In a photoelectric distance sensor, this part holds a fixed emitter lens, a sliding receiver lens and the photodiode in register. Millimetres: x from mid-width, y behind the housing's front, z above its bottom.
- Housing: 8.4 wide inside from y 6.3; 6.5 square tunnel forward, centred at z 10.4.
- Emitter lens: seat at y 3.3, spigot 5.1 x 0.5.
- Board: front at y 12.4, 0.8 thick; 1.0 holes at x -2.6, z 14.1 and x 2.6, z 24.3. Photodiode z 18.9 to 23.3, LED z 10.4. Shield over the photodiode's circuit: 6 wide, z 15 to 22.6, forward to y 11.
- Receiver carrier: 6.3 square, back at y 9.95, axis z 18 to 20, nut 4.8 above it. Steel rods 1 x 14, x ±2.1, y 8.9, from z 13.
- Adjuster: 3.7 hub at y 7.1 thrusts down at z 26; M2 screw below. Spring at x -2.1 pushes up 1.7 N at z 25.
- -25 to 55 °C; 100,000 a year.

The heights of lenses and photodiode decide the switching distance. One moulding therefore carries the emitter lens, the rods, the board and the adjuster's thrust face, and the housing's tolerances stay out of the setting. Black PBT-GF30 is stiff, takes up little water and blocks light.

The mould opens along the light paths. The rod holes run across that pull, so they are drilled and reamed afterwards, in line through the bridge and into the floor. At 0.99 mm they grip the 1 mm rods. 

A 6.4 mm square barrel locates the part in the tunnel. Its 5.15 mm seat centres the lens, and the bore behind narrows to 1.6 mm.

The carrier's pocket runs from z 14.85 to 25. Its floor is the stop at the lower end, and its roof clears the raised nut by 0.2 mm. A 1.2 mm wall up to the board separates LED and photodiode. Two 0.9 mm posts locate the board.

The part in OpenSCAD (millimetres):

```openscad
/* Optical holder. */

$fn = 96;

WIDTH = 10.4;
HEIGHT = 31;
WALL = 1;
THIN = 0.8;
DRAFT = 0.5;
PLAY = 0.1;
FIT = 0.05;
EDGE_R = 0.5;
SIDE = WIDTH / 2;
MID = HEIGHT / 2;
INNER = SIDE - WALL;
WINDOW_W = 7.8;
WINDOW_H = 18;
LEDGE = 0.6;
ADJUSTER_Y = 7.1;
EMITTER_Z = 10.4;
RECEIVER_Z = 18.9;
TUNNEL_W = WINDOW_W - 2 * LEDGE;
TUNNELS = [
    [EMITTER_Z - TUNNEL_W / 2, EMITTER_Z + TUNNEL_W / 2],
    [EMITTER_Z + TUNNEL_W / 2 + THIN, MID + WINDOW_H / 2 - LEDGE]
];
LENS_Y = 3.3;
LENS_RIM = 0.5;
SPIGOT_D = 5.1;
THROAT_Y = 8.3;
THROAT_D = 2.2;
STOP_D = 1.6;
DETECTOR_Z = 20.1;
NEAR_L = 3.2;
HOLDER_W = 2 * (INNER - FIT);
HOLDER_Y = 6.4;
HOLDER_FOOT = 6.9;
HOLDER_TOP = 26;
BAFFLE_Y = 10.1;
DIVIDER_TOP = 14.7;
CHAMBER_TOP = 24.9;
CHAMBER_W = 6.5;
POST_WALL = 1.2;
POSTS = [[-2.6, DIVIDER_TOP - POST_WALL / 2], [2.6, CHAMBER_TOP - POST_WALL / 2]];
POST_D = 1;
SCREW_D = 2;
DROP = 0.9;
CARRIER_W = 6.3;
ROD_HOLE = 0.99;
ROD_X = 2.1;
ROD_Y = 8.9;
ROD_FOOT = 13;
SPRING_TOP = HOLDER_TOP - WALL;
BOARD_T = 0.8;
BOARD_Y = 12.4;
EYE_W = 2.4;

eps = 0.01;
drilled = true;

// The plane y behind the front face, looking forward.
module front(y) {
    translate([0, y, 0]) rotate([90, 0, 0]) children();
}

// A rectangle, centred across the sketch, from start to end along it.
module strip(width, start, end, radius) {
    offset(r = radius) offset(delta = -radius)
        translate([-width / 2, start]) square([width, end - start]);
}

// A strip extruded by amount, narrowing by DRAFT; over lengthens it behind its sketch.
module drafted_strip(width, start, end, radius, amount, over = 0) {
    length = abs(amount);
    mirror([0, 0, amount < 0 ? 1 : 0])
        hull()
            for (x = [-width / 2 + radius, width / 2 - radius], y = [start + radius, end - radius])
                translate([x, y, -over])
                    cylinder(h = length + over,
                             r1 = radius + over * tan(DRAFT),
                             r2 = radius - length * tan(DRAFT));
}

// A solid of revolution about Z through [diameter, z] points.
module turned(points) {
    rotate_extrude() polygon([for (p = points) [p[0] / 2, p[1]]]);
}

// The seat that centres a lens and the bore that narrows behind it, from z = 0 down.
module light_cone() {
    end = LENS_Y - BAFFLE_Y;
    seat = SPIGOT_D + FIT;
    turned([
        [0, eps], [0, end - eps], [STOP_D, end - eps], [STOP_D, end],
        [THROAT_D, LENS_Y - THROAT_Y], [seat, -LENS_RIM], [seat, eps]
    ]);
}

// The pocket in the holder's front: its floor is the carrier's near stop, its roof the bridge.
module carrier_way() {
    front(HOLDER_Y)
        drafted_strip(HOLDER_W - 2 * THIN, RECEIVER_Z - DROP - CARRIER_W / 2, SPRING_TOP,
                      2 * PLAY, HOLDER_Y - BAFFLE_Y, eps);
    translate([0, 0, HOLDER_TOP - 2 * WALL])
        linear_extrude(2 * WALL + eps)
            strip(SCREW_D + 4 * PLAY, LENS_Y, ADJUSTER_Y + SCREW_D / 2 + 2 * PLAY, SCREW_D / 2);
}

module holder() {
    difference() {
        union() {
            for (b = [[HOLDER_TOP, BAFFLE_Y + THIN], [CHAMBER_TOP, BOARD_Y]])
                front(HOLDER_Y)
                    drafted_strip(HOLDER_W, HOLDER_FOOT, b[0], EDGE_R, HOLDER_Y - b[1]);
            // the square emitter barrel locates the holder in the case's lower tunnel
            front(HOLDER_Y)
                drafted_strip(TUNNEL_W - 2 * PLAY, TUNNELS[0][0] + PLAY, TUNNELS[0][1] - PLAY,
                              EDGE_R - PLAY, HOLDER_Y - LENS_Y, eps);
        }
        front(LENS_Y) translate([0, EMITTER_Z, 0]) light_cone();
        carrier_way();
        // [foot, top, floor] of each chamber
        for (c = [[HOLDER_FOOT + THIN, DIVIDER_TOP - POST_WALL, BAFFLE_Y],
                  [DIVIDER_TOP, CHAMBER_TOP - POST_WALL, BAFFLE_Y + THIN]])
            front(BOARD_Y)
                drafted_strip(CHAMBER_W, c[0], c[1], 2 * PLAY, BOARD_Y - c[2], eps);
        front(BAFFLE_Y + THIN + eps)
            linear_extrude(THIN + 2 * eps)
                strip(EYE_W, RECEIVER_Z - DROP, DETECTOR_Z + NEAR_L, EDGE_R);
        if (drilled)
            for (x = [-ROD_X, ROD_X])
                translate([x, ROD_Y, ROD_FOOT])
                    cylinder(h = HOLDER_TOP - ROD_FOOT + eps, r = ROD_HOLE / 2);
    }
    front(BOARD_Y + BOARD_T)
        for (p = POSTS)
            translate(p) cylinder(h = BOARD_T + eps, r = POST_D / 2 - FIT);
}

holder();
```
